An air-bearing carriage closes round a beam like a frame; this is its bottom. Datum: carriage centre, granite at h 0.

- Four round air pads, backs at h 14, centred at x ±110, y ±85. Each sits on a 70 mm bed of poured resin about 1 mm thick, with an M6 screw from below that reaches h 27.5
- Side walls stand on it at h 30, y 116 to 136 each side, 304 mm long: M6 threads at x ±43 and ±129, y ±126, and dowels at x ±15
- A motor post, 200 x 20 mm, stands at y -41, on M5 screws at x ±30 and ±85; it pushes with 580 N
- Touch-down buttons with 7 mm shanks, 7 mm long, at x ±138, y ±90
- The beam's underside passes at h 35
- Moves at up to 20 m/s²; every kilogram costs motor force
- 40 a year

Pad backs at h 14, a 1 mm bed and walls at h 30 leave 15 mm of thickness. The plate is 304 x 272 mm, flush with the walls' outer faces.

It is milled from aluminium plate and left bare: the motor post is an insulating laminate, so the motor's upper cooling bar, into which the post's screws thread, is earthed through them and this plate. The lower bar has only clearance holes for these screws, so it still needs an earth wire to the upper one. Five pockets from above, 11 mm deep, take out nearly 1 kg of 3.35 kg, which saves about 19 N at 20 m/s². They leave a 4 mm skin, so the underside stays whole for the resin beds. A solid band runs across under the motor post, where the 580 N enters.

The M6 pad threads go right through, and the screws engage over 12.5 mm. Beside each, a 3.5 mm hole lets resin in after the carriage is closed. Screws for walls and post are sunk 6.5 mm into the underside, so no head stands toward the granite. The dowel holes are a press fit, 8 mm deep; the button holes are blind.

The model, in FreeCAD:

```python
"""Carriage floor."""

import math
import FreeCAD as App
import Part
from FreeCAD import Vector

CLEAR = {3: 3.4, 4: 4.5, 5: 5.5, 6: 6.6, 8: 9, 10: 11}
COUNTERBORE = {3: 6.5, 4: 8, 5: 9.5, 6: 11, 8: 14.5, 10: 19}
DOWEL_L = 16
DOWEL_PRESS = 4.98
CLAMP_Z = 96
FORCER_SCREWS = (-85, -30, 30, 85)
PAD_T = 14
BED_T = 1
KEEPER_HOLE = 7
KEEPER_SHANK = 7
X_TRACK_Y = 55
CARRIAGE_HALF = 152
FLOOR_H = 30
CHEEK_Y1 = 136
FLOOR_H0 = PAD_T + BED_T
KEEPER_XS, KEEPER_Y = (-138, 138), 90  # touch-down buttons, under the beam's walls
CARRY_PADS = [(x, y) for x in (-110, 110) for y in (-85, 85)]
SCREW_SINK = 6.5
CHEEK_SCREWS, CHEEK_DOWELS, CHEEK_MID = (-129, -43, 43, 129), (-15, 15), 126


def on(face, level, points):
    """Places on the face "+Z" or "-Z", each with the direction into it; points give x and y."""
    inward = Vector(0, 0, -1 if face == "+Z" else 1)
    return [(Vector(x, y, level), inward) for x, y in points]


def block(x0, x1, y0, y1, z0, z1, r):
    """A box with its upright edges rounded."""
    box = Part.makeBox(x1 - x0, y1 - y0, z1 - z0, Vector(x0, y0, z0))
    return box.makeFillet(r, [e for e in box.Edges if e.BoundBox.ZLength > 1])


def drilled(shape, places, d, depth):
    return shape.cut([Part.makeCylinder(d / 2, depth, point, inward) for point, inward in places])


def reamed(shape, places, d, depth):
    shape = drilled(shape, places, d, depth)
    return drilled(shape, places, round(d - 0.2, 1), depth + 0.4)


def counterbored(shape, places, m, depth, sink):
    shape = drilled(shape, places, CLEAR[m], depth)
    return drilled(shape, places, COUNTERBORE[m], sink)


FORCER_Y = X_TRACK_Y - CLAMP_Z
FLOOR_KEEPERS = on("+Z", FLOOR_H, [(x, s * KEEPER_Y) for x in KEEPER_XS for s in (-1, 1)])

thick = FLOOR_H - FLOOR_H0
floor = block(-CARRIAGE_HALF, CARRIAGE_HALF, -CHEEK_Y1, CHEEK_Y1, FLOOR_H0, FLOOR_H, 4)
for x0, x1, y0, y1 in ((-80, -5, -20, 106), (5, 80, -20, 106), (-140, -90, -20, 55), (90, 140, -20, 55), (-80, 80, -106, -68)):
    floor = floor.cut(block(x0, x1, y0, y1, FLOOR_H0 + 4, FLOOR_H, 10.5))
floor = drilled(floor, on("+Z", FLOOR_H, CARRY_PADS), 6, thick)
floor = drilled(floor, on("+Z", FLOOR_H, [(x + math.copysign(20, x), y - math.copysign(15, y)) for x, y in CARRY_PADS]), 3.5, thick)  # for the pad beds' epoxy
floor = counterbored(floor, on("-Z", FLOOR_H0, [(x, s * CHEEK_MID) for x in CHEEK_SCREWS for s in (-1, 1)]), 6, thick, SCREW_SINK)
floor = counterbored(floor, on("-Z", FLOOR_H0, [(x, FORCER_Y) for x in FORCER_SCREWS]), 5, thick, SCREW_SINK)
floor = reamed(floor, on("+Z", FLOOR_H, [(x, s * CHEEK_MID) for x in CHEEK_DOWELS for s in (-1, 1)]), DOWEL_PRESS, DOWEL_L / 2)
floor = drilled(floor, FLOOR_KEEPERS, KEEPER_HOLE, KEEPER_SHANK + 1)

result = floor
Part.show(result)
```
